- Stack of cooling fins for the outer strip of a processor's heat sink, soldered to a copper base.
- The strip is 7.85 mm wide and 100 mm long. Other fins stand on its inner side; the base ends on its outer side.
- Height above the base: up to 22 mm.
- Air flows along the 100 mm. A second sink stands downstream, so the air must pass.
- Heat: about 22 W of the processor's 120 W.
- The neighbouring stacks have a pitch of 2.1 mm.
- Low mass and cost matter.
- Two to a sled, 80,000 stacks a year.

At the neighbours' pitch of 2.1 mm, only four fins fit in 7.85 mm. At 1.5 mm there are six, and the stack is 5 × 1.5 + 0.3 = 7.8 mm wide. The gaps of 1.2 mm hold back more air, but only in this narrow strip.

Aluminium 1050 is light and conducts well enough. Each fin carries 3.7 W up 19 mm through a section of 100 × 0.3 mm. That costs 3.7 × 0.019 / (2 × 220 × 0.00003) = 5 K from foot to top.

The fins are stamped from strip and interlock by flanges at top and bottom. The flanges set the pitch, and the lower ones give the solder a surface. The last fin has none, so the stack ends flush. Solder doesn't wet bare aluminium, so the fins are nickel-plated first.

The part in CadQuery (millimetres):

```python
"""Front edge fins."""

import cadquery as cq

SINK_L = 100
FIN_H = 19
FIN_T = 0.3
EDGE_FINS = dict(length=SINK_L, count=6, pitch=1.5)


def stack_width(count, pitch):
    return (count - 1) * pitch + FIN_T


def make_fins(length, count, pitch):
    """Zipper fins, flanged top and bottom, stacked along z."""
    width = stack_width(count, pitch)
    gaps = (
        cq.Workplane("YZ", origin=(0, FIN_H / 2, width / 2))
        .rarray(pitch, pitch, 1, count - 1)
        .rect(FIN_H - 2 * FIN_T, pitch - FIN_T)
        .extrude(length / 2, both=True)
    )
    return cq.Workplane("XY").box(length, FIN_H, width, centered=(True, False, False)).cut(gaps)


result = make_fins(**EDGE_FINS)
```
